In ratchet crimping pliers this strut props the moving handle's knee against the frame, and it carries the ratchet's teeth.

Datum: knee pin; x toward the grips, y toward the tool's back, mm, last ratchet position.
- Knee pin 5.9 at (0, 0); frame cam 9.9 at (11.5, 21.6); plates 8.3 apart.
- Compression up to 10.7 kN.
- The pawl turns on the handle at (26.5, -1). Its nose corners, rounded to 0.25 mm, lie 6 mm from its axis, 9.5° either side of the nose's middle. It must be held at seven positions over about 32° of knee movement and swing freely beyond both ends.
- The pawl's finger tab and spring need the near half of the gap.
- Closing must end on the moving jaw's eye, which then stands 1.2 mm to the -x side of the knee, 9 to 16 mm below it.
- A return spring of 1 mm wire, up to 50 N, pulls from (-32.5, 39.5) and must fold the knee.

Yearly need: 10,000.

Two bores, teeth, a stop and a spring ear in one small piece would take many milling cuts. Metal injection moulding gives them together, in 42CrMo4 hardened to 48 HRC, with only the bores honed.

The strut is 15 mm wide and 6 mm thick. Bosses 8 mm high fill the gap round both bores, so the knee bears with 10,700/(6 × 8) = 223 MPa.

The toothed sector is only 4 mm thick and lies at the far face, which leaves the near half to the pawl's tab and spring. Seven notches, 5.3° apart and 0.8 mm deep, have like flanks of 40° because the pawl wedges in both directions. At both ends the edge drops to a radius of 16 mm, where the nose swings free.

A toe below the knee meets the jaw's eye. The spring's ear stands 13 mm beyond the cam's centre, which gives the pull a lever of about 12 mm. Body, sector and bosses share one flat face for sintering.

The model, in CadQuery:

```python
"""Link."""

from math import atan2, cos, degrees, radians, sin, tan
import cadquery as cq


def polar(length, angle):
    return cq.Vector(length * cos(radians(angle)), length * sin(radians(angle)), 0)


def bearing(v):
    return degrees(atan2(v.y, v.x))


JAW_T = 8
B = cq.Vector(25, -25, 0)  # handle on the moving jaw
C = cq.Vector(39, -9.5, 0)  # knee of the toggle
D = cq.Vector(49.5, 12, 0)  # eccentric axle
PAWL_AT = cq.Vector(65.5, -10.5, 0)
SMALL = 6
CAM = 10
THROW = 1
SCREW_ANGLE = 128
WHEEL_NOTCHES = 10
WHEEL_PITCH = 360 / WHEEL_NOTCHES
WHEEL_SKEW = WHEEL_PITCH * 5 / 8  # a notched wheel turns the frame's cam to set the crimping pressure; its notches are skewed by this to the flats that drive the cam
SETTING = SCREW_ANGLE - 4 * WHEEL_PITCH + WHEEL_SKEW  # where the cam's throw points at that wheel's zero: with the pins centred and no load, the shut jaws just meet
CAM_AT = D + polar(THROW, SETTING)
ROOT_R = 0.5
PAWL_TILT = 28
NOSE_L = 6
NOTCHES, TOOTH_PITCH, TOOTH_H, TOOTH_FLANK, TOOTH_R, END_LAND = 7, 5.3, 0.9, 40, 0.2, 1.4
PAWL_ANGLE = bearing(PAWL_AT - C) + PAWL_TILT
LAST_ROOT = PAWL_AT - C - polar(NOSE_L, PAWL_ANGLE)  # from the knee; the nose sits here
LINK_R, LINK_T, SECTOR_T, SECTOR_BACK = 7.5, 6, 4, cq.Vector(17.5, 18.5, 0)
BOSS_WALL = 1.8  # round the link's bores, where it fills the room between the plates
CLEAR_R = 16  # the clear spaces at both ends of the teeth
TOE = cq.Vector(-1.2, -17, 0)  # stops on the moving jaw's end well after the pawl has let go, and keeps the knee 6 degrees short of straight
EAR, EAR_R, EAR_T, EAR_HOLE = polar(13, 62), 2.6, 3, 2
FAR = cq.Plane(origin=(0, 0, -JAW_T / 2))  # the far face of the jaws and the link


def outline(corners):
    """A closed outline on the far face, from (point, radius) corners; the first corner is sharp."""
    points = [p for p, _ in corners]
    flat = cq.Workplane(FAR).moveTo(points[0].x, points[0].y)
    for i in range(1, len(corners)):
        p, r = corners[i]
        if r == 0:
            flat = flat.lineTo(p.x, p.y)
            continue
        u = (points[i - 1] - p).normalized()
        v = (points[(i + 1) % len(points)] - p).normalized()
        half = u.getAngle(v) / 2
        start, end = p + u * (r / tan(half)), p + v * (r / tan(half))
        middle = p + (u + v).normalized() * (r / sin(half) - r)
        flat = flat.lineTo(start.x, start.y).threePointArc((middle.x, middle.y), (end.x, end.y))
    return flat.close()


def sector_corners():
    """The link's thin web about the knee: its edge falls to the clear space, then come the teeth, from the last to the first, and the toe."""
    root, top = LAST_ROOT.Length, LAST_ROOT.Length + TOOTH_H
    flank = degrees(TOOTH_H * tan(radians(TOOTH_FLANK)) / top)
    angles = [bearing(LAST_ROOT) - k * TOOTH_PITCH for k in range(NOTCHES)]
    last, first = angles[0] + flank + END_LAND, angles[-1] - flank - END_LAND
    teeth = [polar(top, last), *(p for a in angles for p in (polar(top, a + flank), polar(root, a), polar(top, a - flank))), polar(top, first)]
    return [(SECTOR_BACK + polar(LINK_R, bearing(CAM_AT - C) + 90), 0), (SECTOR_BACK, 0), (polar(CLEAR_R, 0), 2), (polar(CLEAR_R + 2, last + 3), 2),
            *((p, TOOTH_R) for p in teeth), (polar(CLEAR_R, first - 4), 2), (TOE, 1), (cq.Vector(TOE.x, -LINK_R - 1, 0), 2),
            (polar(LINK_R - 1, bearing(B - C)), 0)]


stock = 0

top = CAM_AT - C
link = (
    cq.Workplane(FAR)
    .pushPoints([(top.x / 2, top.y / 2)])
    .slot2D(top.Length + 2 * LINK_R, 2 * LINK_R, bearing(top))
    .extrude(LINK_T)
)
link = link.union(outline(sector_corners()).extrude(SECTOR_T))

ear_end = top + EAR
ear_middle = top + EAR * 0.5
neck = top + EAR.normalized() * LINK_R
ear = (
    cq.Workplane("XY", origin=(0, 0, -EAR_T / 2))
    .pushPoints([(top.x, top.y)])
    .circle(LINK_R)
    .extrude(EAR_T)
    .union(
        cq.Workplane("XY", origin=(0, 0, -EAR_T / 2))
        .pushPoints([(ear_middle.x, ear_middle.y)])
        .slot2D(EAR.Length + 2 * EAR_R, 2 * EAR_R, bearing(EAR))
        .extrude(EAR_T)
    )
)
ear = ear.edges("|Z").sort(lambda e: (e.Center() - neck).Length)[:2].fillet(EAR_R / 2)
link = link.union(ear)

for centre, d in ((cq.Vector(0, 0, 0), SMALL), (top, CAM)):
    at = cq.Workplane(FAR).moveTo(centre.x, centre.y)
    link = link.union(at.circle(d / 2 + BOSS_WALL).extrude(JAW_T))
    bore = cq.Workplane(FAR).moveTo(centre.x, centre.y).circle(d / 2 - stock).extrude(JAW_T)
    link = link.cut(bore)

# the roots of both bosses, and of the link's side on the sector
side = top * 0.5 + polar(LINK_R, bearing(top) - 90)
link_top, sector_top = LINK_T - JAW_T / 2, SECTOR_T - JAW_T / 2
roots = [
    link.edges(cq.selectors.NearestToPointSelector(p)).val()
    for p in ((0, 0, link_top), (top.x, top.y, link_top), (side.x, side.y, sector_top))
]
link = link.newObject(roots).fillet(ROOT_R)
link = link.cut(cq.Workplane(FAR).moveTo(ear_end.x, ear_end.y).circle(EAR_HOLE / 2).extrude(JAW_T))

result = link
```
